In the stacker's mast, each guide roller takes loads fore and aft, but nothing yet takes the sideways ones. We want a replaceable sliding piece at the end of each roller's stub: eight per truck, 800 a year.

The stub has a 12 mm bore, right through and open at the back, and ends 7.2 mm short of the steel web it faces. A 2 mm shim ring, 13 x 30 mm, lies on the stub's end; it is swapped to suit each welded frame. The roller's 35 mm bore surrounds the stub's end and runs on to 2 mm from the web.

An off-centre pallet presses one piece against the web with about 2 kN. It slides at up to 75 mm/s along bare, greased steel. The mast should neither rattle nor jam.

Acetal slides well on greased steel and wears before the web does. The piece is a disc on a stem, turned from bar; 800 simple pieces a year don't call for a mould.

The disc has to work inside the roller's 35 mm bore, so it is 34 mm across. Its chamfer leaves a flat of 31 mm, and 2 kN on 755 mm² is 2.7 MPa, which is mild for acetal. The chamfer also helps the disc ride over grease and small steps instead of scraping.

The disc is 5 mm thick. On the 2 mm shim it leaves 0.2 mm to the web, enough to run free without rattling. The stem is 12.08 mm across for a light press in the bore, 14 mm long, with a tapered lead. The disc stands only 1.8 mm out of the roller, too little to grip, so to change the shim the frames are taken apart and the piece is pushed out from behind with a 10 mm rod through the stub's bore.

The part in FreeCAD (millimetres):

```python
"""Side pad. Slides on the bare, greased web."""

import FreeCAD as App
import Part
from FreeCAD import Vector

PAD_D = 34
PAD_T = 5
PAD_STEM = 12

r, stem = PAD_D / 2, PAD_STEM / 2 + 0.04

tip = Part.makeCone(stem - 1, stem, 2, Vector(0, 0, -14))
shank = Part.makeCylinder(stem, 12, Vector(0, 0, -12))
disc = Part.makeCylinder(r, PAD_T - 1)
rim = Part.makeCone(r, r - 1.5, 1, Vector(0, 0, PAD_T - 1))

result = tip.multiFuse([shank, disc, rim]).removeSplitter()
Part.show(result)
```
